A servo reads its output angle with a potentiometer on the same axis. This coupler links the potentiometer's shaft to the output gear, and any play in it becomes an error in angle.

- Gear side: a pocket 5.2 x 3.6 mm with fully rounded ends, 1.8 mm deep, open downward; the coupler stays in it for good
- Shaft side: 2 mm round with two flats 1.3 mm apart, entering from below to 1.4 mm above the pocket's mouth
- The shaft must slide in at assembly and allow 0.2 mm of end float
- No side load on the shaft if the two axes are slightly off
- Torque: the potentiometer's drag only
- 30,000 a year

Zero play on both sides, with one side fixed and the other sliding, calls for two different grips in one small piece. Acetal gives a little and slides well on steel. Moulding forms the fine ribs directly.

The rim is 0.04 mm larger than the pocket all round, but fluted, so only ten ridges touch, 0.4 to 0.8 mm wide and two fifths of the rim in all. They flatten in part as it is pressed in and tolerate small errors of the pocket, where a full rim would need more force.

Inside, a slot of 2.4 x 1.5 mm surrounds the shaft loosely. Four rounded ribs, two per flat, are to stand 1.28 mm apart once the coupler is in its gear, and pinch the 1.3 mm flats by 0.01 mm each. With that pinch the shaft can slide but not rock. The press fit also squeezes the 1 mm walls between rim and slot, which can bring the ribs 0.04 mm further in on each side. Ribs moulded 1.28 mm apart could then pinch by 0.05 mm, too tight to slide freely, so they are moulded 1.36 mm apart. Where the walls give less than that, the ribs stand too far apart at first, by up to 0.03 mm of play on each flat. Their grooves in the mould are therefore cut deeper until the ribs stand 1.28 mm apart in a coupler pressed into its gear. The slot is longer than the 2 mm shaft, so an offset along the flats puts no side load on it. An offset across them is taken only by the give of the ribs.

Chamfers lead the rim into the pocket and the shaft into the slot.

The model, in CadQuery:

```python
"""Coupler. It has no backlash: its fluted rim is pressed into the gear, and four ribs bear lightly on the flats of the potentiometer's shaft, along which it slides."""

import math
import cadquery as cq

PLAY = 0.1  # beside each moulded face
LEAD_IN = 0.3
CRUSH, PINCH, CRUSH_R = 0.04, 0.01, 0.3  # moulded ribs: how far those that hold and those that slide are flattened, and their radius
CLOSING = CRUSH  # how far the press fit can bring the inner ribs in on each side; where it is less, their grooves in the mould are cut deeper
COUPLER_L, COUPLER_W, COUPLER_T, FLUTE_R = 5.2, 3.6, 1.8, 1
POT_SHAFT_D = 2
POT_FLATS = 1.3


def polar(radius, angle):
    return radius * math.cos(angle), radius * math.sin(angle)


slot_l = POT_SHAFT_D + 4 * PLAY  # longer than the shaft is thick, which spares it side load
fan = [polar(COUPLER_W / 2 - PLAY + FLUTE_R, math.radians(angle)) for angle in (-60, -20, 20, 60)]
flutes = [(i * (COUPLER_L - COUPLER_W) / 2 + i * x, y) for i in (-1, 1) for x, y in fan]
flutes += [(0, i * (COUPLER_W / 2 + FLUTE_R - PLAY)) for i in (-1, 1)]

profile = (
    cq.Sketch()
    .slot(COUPLER_L - COUPLER_W, COUPLER_W + 2 * CRUSH)
    .push(flutes)
    .circle(FLUTE_R, mode="s")
    .reset()
    .rect(slot_l, POT_FLATS + 2 * PLAY, mode="s")
    .reset()
    .rarray(POT_SHAFT_D / 2, POT_FLATS - 2 * (PINCH - CLOSING - CRUSH_R), 2, 2)
    .circle(CRUSH_R)
    .reset()
    .clean()
)
coupler = cq.Workplane("XY").placeSketch(profile).extrude(COUPLER_T)

# Lead-ins, outside at the top and inside at the foot
envelope = (
    cq.Workplane("XY")
    .slot2D(COUPLER_L + 2 * PLAY, COUPLER_W + 2 * PLAY)
    .extrude(COUPLER_T)
    .faces(">Z")
    .edges()
    .chamfer(LEAD_IN)
)
foot = cq.Workplane("XY").rect(slot_l + 2 * PLAY, POT_FLATS + 4 * PLAY).extrude(LEAD_IN, taper=45)

result = coupler.intersect(envelope).cut(foot)
```
